A welding robot's torch cable, Ø23 with a Ø4 lead beside it, must be held off the forearm while it slides to and fro. The holder starts in a block on the elbow: a level Ø12.2 hole, 30 mm long, crossed by a vertical Ø4 spring pin 8 mm from its rear end. Measured from that rear end on the hole's axis, the cable should pass, heading forward, about 350 mm ahead, 24 mm to the left and 210 mm up. It must not jump out when the arm swings. Allow for a snag that pulls with 100 N in any direction. Spatter falls on it all day. We make 800 robots a year, with one holder each.

One bent rod can be stem and eye together, with no weld to crack. The block's hole sets the diameter at 12 mm.

From the block's front to the eye is about 380 mm. A 100 N snag gives 100 × 380 / 170 mm³ = 224 MPa, close to mild steel's yield. So I use 42CrMo4, bent while annealed and then quenched and tempered to 32 HRC. It then yields at roughly 850 MPa and springs back.

The rod runs 115 mm level, bends up by 40°, runs 265 mm and bends by a further 50° to stand upright. Both bends have a 30 mm radius. The eye then turns left on a 24 mm radius and is 36 mm wide inside, so cable and lead slide freely. A 16 mm tail closes it to a gap of 2 mm, narrower than cable and lead, which are threaded in from their ends. A 14 mm tail would leave 4 mm, and the Ø4 lead could work its way out through that.

A Ø4 cross hole, 8 mm from the rear end, takes the pin. Powder coating protects the surface. The first 30 mm and the cross hole are masked, for a coat of 0.06 to 0.1 mm a side would use up most or all of the 0.2 mm play in the block and narrow the pin's hole.

The part in build123d (millimetres):

```python
"""Cable rod."""

import math
from typing import NamedTuple
from build123d import *

FRONT = (1, 0, 0)
LEFT = (0, 1, 0)
UP = (0, 0, 1)
POINT, JIG_POINT = 140, 118  # carbide drills, and the drill press's
PITCH = {3: 0.5, 4: 0.7, 5: 0.8, 6: 1, 8: 1.25, 10: 1.5, 12: 1.75, 16: 2, 20: 2.5}
TAP_DRILL = {3: 2.5, 4: 3.3, 5: 4.2, 6: 5, 8: 6.8, 10: 8.5, 12: 10.2}


def facing(at, way):
    """The plane through at whose z looks that way."""
    return Plane(at, x_dir=LEFT if abs(way[0]) == 1 else FRONT, z_dir=way)


def level(z, way=UP):
    return facing((0, 0, z), way)


class Holes(NamedTuple):
    """Drilled holes. kind: plain, reamed, tapped (d is the thread) or flat (a counterbore or spot face). Blind ones end in the drill's point."""
    face: Plane
    spots: list
    d: float
    depth: float
    kind: str = "plain"
    blind: bool = False
    fine: float = 0  # the pitch, if it isn't coarse
    jig: bool = False  # made on the drill press, whose reamer goes to the hole's floor

    @property
    def pitch(self):
        return self.fine or PITCH[self.d] if self.kind == "tapped" else 0

    @property
    def drill(self):
        return TAP_DRILL[self.d] if self.pitch and not self.fine else self.d - self.fine - 0.2 * (self.kind == "reamed")

    @property
    def drilled(self):
        """Depth of the drill's full diameter."""
        return self.depth + self.blind * (0.6 * (not self.jig) if self.kind == "reamed" else 2.5 * self.pitch)

    def cut(self):
        r, core = self.d / 2, self.drill / 2
        tip = self.drilled + self.blind * core / math.tan(math.radians((JIG_POINT if self.jig else POINT) / 2))
        end = [(core, -self.depth), (core, -self.drilled)] if self.drilled > self.depth else []
        hole = turned([(0, 0), (r, 0), (r, -self.depth), *end, (0, -tip)])
        with Locations(self.face), Locations(*self.spots):
            add(hole, mode=Mode.SUBTRACT)


def machine(*features):
    for feature in features:
        feature.cut()


def outline(corners, plane=Plane.XY):
    """A face through corners (u, v) or (u, v, radius)."""
    with BuildSketch() as sketch:
        with BuildLine():
            Polyline(*[c[:2] for c in corners], close=True)
        make_face()
        for u, v, r in (c for c in corners if len(c) > 2 and c[2]):
            fillet(sketch.vertices().sort_by_distance((u, v, 0))[0], r)
    face = sketch.face()
    return plane.location * (face if face.normal_at().Z > 0 else -face)


def turned(profile, plane=Plane.XY):
    """A solid of revolution about the plane's z, through (r, z) or (r, z, radius)."""
    with BuildPart() as solid:
        revolve(outline(profile, Plane.XZ), Axis.Z)
    return plane.location * solid.part


ROD_D, ROD_BLOCK = 12, (30, 40, 25)
ROD_PIN = (-7, 0)
ROD_HOLE = Holes(level(ROD_D / 2), [(ROD_BLOCK[0] / 2 + ROD_PIN[0], 0)], 4, ROD_D)
ROD_PATH = [(115, 40, 30), (265, 50, 30)]  # a straight, then a bend upward: degrees and radius
EYE_R = 24
ROD_EYE = [(12, 180, EYE_R), (10, 90, EYE_R)]  # the same, turned to the left
ROD_TAIL = 16  # it closes the eye to 2, less than the lead's 4, and the torch cable is threaded through by its front end


def rod_line():
    """The rod's centre line, and the middle of its eye."""
    place, edges = Location(), []

    def run(length, angle, radius):
        nonlocal place
        start = place * Pos(length, 0, 0)
        arc = [start * Pos(0, 0, radius) * Rot(0, -share * angle, 0) * Pos(0, 0, -radius) for share in (0, 0.5, 1)]
        edges.extend([Edge.make_line(place.position, start.position), Edge.make_three_point_arc(*(p.position for p in arc))])
        place = arc[-1]
        return (start * Pos(0, 0, radius)).position

    for step in ROD_PATH:
        run(*step)
    place *= Rot(-90, 0, 0)
    eye, _ = (run(*step) for step in ROD_EYE)
    return Wire([*edges, Edge.make_line(place.position, (place * Pos(ROD_TAIL, 0, 0)).position)]), eye


with BuildPart() as rod:
    with BuildSketch(Plane.YZ):
        Circle(ROD_D / 2)
    sweep(path=rod_line()[0])
    machine(ROD_HOLE)

result = rod.part
```
